- Part: the piston of a small double-acting cylinder that moves a gripper jaw.
- Datum: the cylinder's axis and the piston's rear face.
- Cylinder: 17 mm H7, honed and anodised aluminium.
- Between the two rubber end stops there are 26 mm, and the stroke must be 20 mm. The stops are rings, 10.6 inside and 13.9 outside.
- Rod: a 6.98 mm pilot passes through, with an O-ring of 1 mm cord in a groove at the piston's mid-thickness. It must slide in without being cut.
- Rod shoulders of 9.95 mm, with 0.3 mm chamfers, clamp both faces with about 2.5 kN.
- Seal: bought, double-acting, 17 × 12 × 2.
- Pressure 0.6 MPa from either side, 100 mm/s, 60 cycles a minute.
- Quantity: 4,000 a year.

Stops and stroke leave 26 − 20 = 6 mm for the thickness. In that width a central groove 2.4 mm wide and 12 mm in diameter takes the seal, with a land of 1.8 mm on each side.

Brass C360 turns fast and clean, and is softer than the anodised bore if the two ever touch. The outside is 16.85 mm, so the seal does the running and the rods' bushes do the guiding.

The 7 mm hole fits closely on the rod's pilot. At both faces it opens to 7.7 mm by a 30° cone that squeezes the O-ring in gently. The rod shoulders still bear on the ring outside the cone. Both ends are alike, so the piston can't be fitted the wrong way round.

Outside, groove and bore come from one chucking, which keeps them concentric; the parted face follows in a second.

The part in CadQuery (millimetres):

```python
"""Piston."""

import math
import cadquery as cq

EDGE = 0.3  # broken edges
CONE_ANGLE = 30
OPEN_PORT_X = -12.5
CLOSE_PORT_X = 17.5
STROKE = 20  # of each jaw
BORE = 17  # 148 mm2 round the 10 mm rod, as much as a 16 mm bore has round an 8 mm one
NOSE_L = 2
HEAD_COVER_X = CLOSE_PORT_X - NOSE_L / 2  # inner face of the cylinder's front cover, on the jaw's side
TAIL_COVER_X = OPEN_PORT_X + NOSE_L / 2  # inner face of the rear cover
DAMPER_T = 1.5
DAMPER_SUNK = 0.5
DAMPER_PROUD = DAMPER_T - DAMPER_SUNK
PISTON_X = TAIL_COVER_X + DAMPER_PROUD  # closed, the piston lies on the tail damper
SHOULDER_X = HEAD_COVER_X - DAMPER_PROUD - STROKE  # open, it lies on the head damper
PISTON_L = SHOULDER_X - PISTON_X
PISTON_PLAY = 0.15
PISTON_GROOVE_D = 12
PISTON_GROOVE_W = 2.4
PISTON_MOUTH = 7.7
PILOT_D = 7


def tan(degrees):
    return math.tan(math.radians(degrees))


def cone(wide, narrow):
    """Length of a lead-in between two diameters."""
    return (wide - narrow) / 2 / tan(CONE_ANGLE)


def stepped_hole(*steps):
    """The room of a round hole along z, from the (diameter, z) of each corner of its wall."""
    wall = [(d / 2, z) for d, z in steps]
    return (
        cq.Workplane("XZ")
        .polyline([(0, steps[0][1]), *wall, (0, steps[-1][1])])
        .close()
        .revolve(360, (0, 0), (0, 1))
    )


lead = cone(PISTON_MOUTH, PILOT_D)
bore = stepped_hole((PISTON_MOUTH, 0), (PILOT_D, lead), (PILOT_D, PISTON_L - lead), (PISTON_MOUTH, PISTON_L))
groove = (
    cq.Workplane("XY")
    .workplane(offset=PISTON_L / 2)
    .circle(BORE / 2)
    .circle(PISTON_GROOVE_D / 2)
    .extrude(PISTON_GROOVE_W / 2, both=True)
)
piston = (
    cq.Workplane("XY")
    .circle((BORE - PISTON_PLAY) / 2)
    .extrude(PISTON_L)
    .edges("%CIRCLE")
    .chamfer(EDGE)
    .cut(bore)
    .cut(groove)
)

result = piston
```
